A 40 litre spray tank is emptied by pumps at up to 16 L/min. Air must enter through its lid as fast, without letting liquid slosh out in flight.

- Lid: polypropylene, with a round dome 56 mm outside and about 51 mm inside, open at the top. It stands 11.4 mm above the lid's top face, on which six ribs begin 35 mm from the middle. The cap closes it for good.
- Valve: a rubber umbrella 20 mm across that hangs under the cap. Its stem needs a 3 mm hole in a wall 2.5 mm thick, and it opens at 2 mbar.
- The air path should add well under 1 mbar.
- Contents: pesticide and fertiliser; outside, sun and rain.
- The tank's thin walls must not be sucked in.
- 30,000 a year.

Since the cap stays on a polypropylene lid, it is moulded in the same PP and spin-welded, with no seal or glue for chemicals to attack. Eight ribs round the skirt let the welding tool drive it.

The top is 2.5 mm thick to suit the valve's stem, and a 10 mm skirt slips over the 56 mm dome and centres the weld. Six 3.5 mm holes lie on a 12 mm circle. Together they open 58 mm², so 16 L/min enters at 4.6 m/s and loses roughly 0.4 mbar.

The holes end 7.75 mm from the middle, which leaves the umbrella's outer 2.25 mm as its sealing band. The underside there is flat. Liquid thrown up from below presses the rubber shut; suction pulls it open. A ring stands 5.5 mm high on top round the holes. An unbroken ring would hold about 2.5 ml of rain and dirt over the valve, and the next suction would draw that into the tank. So three slots 3 mm wide, evenly spaced and cut right down to the cap's top face, let it run off. They lie between the holes, and widen upward by 1° a side to leave the mould.

The part in build123d (millimetres):

```python
"""Vent cap."""

from functools import cache
from math import cos, radians, sin, tan
from build123d import *

Z = Vector(0, 0, 1)
ADD = Mode.ADD
CUT = Mode.SUBTRACT


def rect(x0, x1, y0, y1):
    return [(x0, y0), (x1, y0), (x1, y1), (x0, y1)]


def polar(r, angle):
    return r * cos(radians(angle)), r * sin(radians(angle))


def outline(plane, points, r=0):
    """A sketch through corners (x, y) or (x, y, radius); r rounds those that have no radius of their own."""
    with BuildSketch(plane) as sketch:
        turn = sum(a[0] * b[1] - b[0] * a[1] for a, b in zip(points, points[1:] + points[:1]))
        Polygon(*[p[:2] for p in (points if turn > 0 else points[::-1])], align=None)
        for p in points:
            if radius := (p[2] if len(p) > 2 else r):
                fillet(sketch.vertices().sort_by_distance((*p[:2], 0))[0], radius)
    return sketch.sketch


def pad(plane, points, height, taper=0, r=0, mode=ADD):
    """An extruded outline, which narrows by taper degrees away from its plane."""
    with BuildPart() as body:
        extrude(outline(Plane.XY, points, r), height)
        if taper:
            walls = [f for f in body.faces() if abs(f.normal_at().Z) < 0.5]
            draft(walls, Plane.XY, taper if height > 0 else -taper)
    add(plane.location * body.part, mode=mode)


def boss(at, d, height, way=Z, taper=0, mode=ADD):
    """A round boss that stands on a point."""
    top = d / 2 - height * tan(radians(taper))
    with BuildPart() as body:
        foot = (Align.CENTER, Align.CENTER, Align.MIN)
        Cone(d / 2, top, height, align=foot) if taper else Cylinder(d / 2, height, align=foot)
    add(Plane(at, z_dir=way).location * body.part, mode=mode)


def hole(at, d, depth, way=-Z, taper=0):
    boss(at, d, depth, way, taper, CUT)


def turned(profile, at=(0, 0, 0), way=Z, mode=ADD):
    """A body of revolution through corners (radius, height)."""
    with BuildPart() as body:
        revolve(outline(Plane.XZ, profile), Axis.Z)
    add(Plane(at, z_dir=way).location * body.part, mode=mode)


VENT_D = 56


@cache
def make_vent_cap():
    """Spin-welded on the lid's dome. Air comes in by its six holes as fast as the pumps empty the tank."""
    r = VENT_D / 2
    with BuildPart() as cap:
        turned([(1.5, 0), (r, 0), (r + 0.17, -10), (r + 2.8, -10), (r + 2.5, 2.5, 2), (1.5, 2.5)])
        for angle in range(0, 360, 45):
            pad(Plane(Rot(0, 0, angle) * Pos(0, 0, -10)), rect(r + 1, r + 6, -1.5, 1.5), 11, 2)
        turned([(12, 2), (14.4, 2), (14.2, 8), (12.2, 8)])
        for angle in range(30, 360, 120):  # slots that drain the ring
            pad(Plane(Rot(0, 0, angle) * Pos(0, 0, 2.5)), rect(11, 16, -1.5, 1.5), 6, -1, mode=CUT)
        for angle in range(0, 360, 60):
            hole((*polar(6, angle), 2.5), 3.5, 2.5)
    return cap.part


result = make_vent_cap()
```
